- Fixed root of a robot arm, holding its first joint. Datum: joint axis; z = 0 is the joint's seat; y points away from the mast.
- Joint cartridge, from below: flange 84 mm, entering 8 mm up to its seat, with six M4 screws on a 77 mm circle, two of them at y = 0. Its 62 mm barrel and encoder rise 38 mm above the seat, with cables bending over them.
- The arm's link turns below, its top at z = -11.
- Back plate at y = -73: M6 screws at x = ±37, z = 16 and 42; a cable enters at x = 0, z = 47.
- A driver board, 52 × 20 mm, stands at y = -56 on a cover fixed from below by M4 at (±36, -64).
- Trays pass 80 mm to each side, and their rail brakes 63 mm, from the mast out to y = -30.
- Load: 50 N m of overhang and 39 N m of torque.
- 200 a year.

The joint's bore and seat decide how true the arm runs, so both are cut in one set-up from below. At 200 a year a casting would still need that milling, so the part comes from a solid aluminium block and is powder-coated, with the bore, seat, back and threads masked.

In plan it is a 94 mm half-round with a square back. That leaves 5 mm round the 84 mm bore, 33 mm to the passing trays and 16 mm to their rail brakes. It is 68 mm high: 8 mm below the seat, which clears the link by 3 mm, and 60 mm above.

A 64 mm well takes the barrel and leaves a 4 mm roof for the cables to bend under. A 58 × 23 mm pocket holds the driver board, and a 20 mm channel joins the two.

The 50 N m pulls on the upper M6 screws with about 400 N each if the housing tips on its lower edge. Their threads are 16 mm deep.

The model, in CadQuery:

```python
"""Shoulder housing. Here z = 0 is its top, 60 mm above the joint's seat."""

import math
import cadquery as cq


def pm(size):
    return (-size, size)


def grid(firsts, seconds):
    return [(a, b) for a in firsts for b in seconds]


def ring(diameter, count):
    turns = [math.radians(360 * k / count) for k in range(count)]
    return [(diameter / 2 * math.cos(t), diameter / 2 * math.sin(t)) for t in turns]


PITCH = {3: 0.5, 4: 0.7, 5: 0.8, 6: 1, 8: 1.25, 10: 1.5, 12: 1.75}
LEAD_IN = 0.5
MAST_FRONT = -120
SHOULDER_Y = -35
LINK_W = 94
LINK_H = 68
LINK_SKIN = 4
LINK_ROUND = 6
ARM_PLATE_T = 12
SHOULDER_BACK = MAST_FRONT + ARM_PLATE_T - SHOULDER_Y
# Points on the back are (z, x), those on the underside (x, y).
SHOULDER_SCREWS, ARM_CABLE_DROP, GUSSET_SCREWS = grid((-44, -18), pm(37)), 13, grid(pm(36), [-64])
DRIVER_Y = -56
JOINT_DROP = 98
JOINT_D = 84
JOINT_SEAT = 38
JOINT_BARREL_D = 62
JOINT_SCREWS = ring(77, 6)
BARREL_ROOM = JOINT_BARREL_D + 2
SHOULDER_POCKETS = [(pm(29), (DRIVER_Y - 11.5, DRIVER_Y + 11.5), 11, -LINK_SKIN), (pm(10), (DRIVER_Y, -15), 9, -LINK_SKIN)]


def bore(face, points, d, depth):
    """Round cutters that go into the part along the face's normal."""
    return face.pushPoints(points).circle(d / 2).extrude(depth)


def tap(face, points, d, depth):
    """A blind thread, with its core hole three pitches deeper."""
    core = bore(face, points, round(d - PITCH[d] + 0.01, 1), depth + 3 * PITCH[d])
    return bore(face, points, d, depth).union(core)


underside = cq.Workplane("XY", origin=(0, 0, -LINK_H))
seat = cq.Workplane("XY", origin=(0, 0, JOINT_SEAT - JOINT_DROP))
back = cq.Workplane("ZX", origin=(0, SHOULDER_BACK, 0))

housing = (
    cq.Workplane("XY")
    .moveTo(-LINK_W / 2, SHOULDER_BACK)
    .lineTo(LINK_W / 2, SHOULDER_BACK)
    .lineTo(LINK_W / 2, 0)
    .threePointArc((0, LINK_W / 2), (-LINK_W / 2, 0))
    .close()
    .extrude(-LINK_H)
    .faces(">Z")
    .edges("not <Y")
    .fillet(LINK_ROUND)
)

# The bores that take a cartridge from below, with a lead-in at the mouth.
joint_socket = (
    cq.Workplane("XZ")
    .polyline([
        (0, -LINK_H),
        (JOINT_D / 2 + LEAD_IN, -LINK_H),
        (JOINT_D / 2, -LINK_H + LEAD_IN),
        (JOINT_D / 2, JOINT_SEAT - JOINT_DROP),
        (BARREL_ROOM / 2, JOINT_SEAT - JOINT_DROP),
        (BARREL_ROOM / 2, -LINK_SKIN),
        (0, -LINK_SKIN),
    ])
    .close()
    .revolve(360, (0, 0), (0, 1))
)
housing = housing.cut(joint_socket).cut(tap(seat, JOINT_SCREWS, 4, 14))

for xs, ys, r, ceiling in SHOULDER_POCKETS:
    outline = cq.Sketch().rect(xs[1] - xs[0], ys[1] - ys[0]).vertices().fillet(r)
    pocket = (
        cq.Workplane("XY", origin=(sum(xs) / 2, sum(ys) / 2, ceiling))
        .placeSketch(outline)
        .extrude(-(LINK_H + ceiling))
    )
    housing = housing.cut(pocket)

housing = (
    housing
    .cut(tap(underside, GUSSET_SCREWS, 4, 9))
    .cut(tap(back, SHOULDER_SCREWS, 6, 16))
    .cut(bore(back, [(-ARM_CABLE_DROP, 0)], 16, 8))
)

result = housing
```
